Behind the roller of a robot vacuum cleaner, a wiper must keep dirt from escaping rearward under the suction mouth, and air from leaking in there.

- It sits in a slot in the underside of a plastic guard: 152 long, 4 deep, and 1.55 wide at its mouth, narrowing to 1.47 at its bottom. The slot's mouth is 5 above a hard floor. Two wires across the suction mouth hang 1.9 lower than that, and lift the guard over strips.
- At the slot's mouth, the roller's bristles pass 7.5 mm ahead of its middle plane.
- The robot moves at 0.27 m/s, mostly forward, over hard floors, joints and short carpet. Its drive has only about 2 N to spare on a ramp.
- It must not mark floors, and must bend over strips 5 mm high.
- 50,000 a year.

The wiper has to touch the floor everywhere without braking the robot, so it should bend easily. I take natural rubber sheet 1 mm thick, of 40 Shore A and without carbon black, which can mark floors. The slot is too wide for it, so I ask the guard's designer to narrow it to 1.05 mm at its mouth and 0.97 mm at its bottom. The sheet then has 0.05 mm to spare at the slot's mouth, and is squeezed by 0.03 mm at its bottom.

The strip is 9.5 mm high: 4 mm in the slot, 5 mm to the floor, and 0.5 mm more that the floor bends over. That half millimetre takes up small hollows. The free 5.5 mm can fold back over a door strip, where the wires keep 1.9 mm free for it.

The drag sets the thickness. To lose 0.5 mm of height, the free 5.5 mm must lean back by √(0.5 × 5.5 / 0.6) = 2.1 mm. With E = 1.6 MPa and I = 151.8 × 1³ / 12 = 12.7 mm⁴, that takes about 3 × 1.6 × 12.7 × 2.1 / 5.5³ = 0.8 N, and the drive has 2 N to spare. Sheet of 1.5 mm would fit the 1.55 mm slot, but is 1.5³ = 3.4 times as stiff: it would take about 2.6 N, which is 0.6 N too much.

It is 151.8 mm long, nearly the full slot. A plain rectangle needs no mould; it is die-cut from sheet, which also gives a square, sharp lower edge. With nothing to hook into, it is glued into the slot.

The model, in build123d:

```python
"""Squeegee, drawn lying flat: x runs along the slot, y upward from the slot's mouth, and z through the thickness."""

from build123d import *

DRAFT = 0.6
MOUTH_X = 77.5
MOUTH_Z = 5
SQUEEGEE_T = 1  # sheet of 1.5 would brake the robot too much
SQUEEGEE_SEAT = 4
SQUEEGEE_DRAG = 0.5


def rect(x0, x1, y0, y1, corner=0):
    with BuildSketch() as sketch:
        with Locations(((x0 + x1) / 2, (y0 + y1) / 2)):
            Rectangle(abs(x1 - x0), abs(y1 - y0))
        if corner:
            fillet(sketch.vertices(), corner)
    return sketch.sketch


def prisms(outlines, z0, z1, draft=DRAFT, plane=Plane.XY):
    """Solids on outlines that lie at z0 of the plane and narrow by the draft on their way to z1."""
    solids = []
    for face in (face for outline in (outlines if isinstance(outlines, list) else [outlines]) for face in outline.faces()):
        solid = Solid.extrude(Pos(0, 0, z0) * face, (0, 0, z1 - z0))
        if draft:
            walls = [wall for wall in solid.faces() if abs(wall.normal_at().Z) < 1e-6]
            solid = solid.draft(walls, Plane((0, 0, z0), z_dir=(0, 0, z1 - z0)), draft)
        solids.append(plane * solid)
    return solids


def pad(outlines, z0, z1, draft=DRAFT, plane=Plane.XY):
    add(prisms(outlines, z0, z1, draft, plane))


outline = rect(1.6 - MOUTH_X, MOUTH_X - 1.6, -MOUTH_Z - SQUEEGEE_DRAG, SQUEEGEE_SEAT)
thickness = SQUEEGEE_T

with BuildPart() as piece:
    pad(outline, 0, thickness, 0)

result = piece.part
```
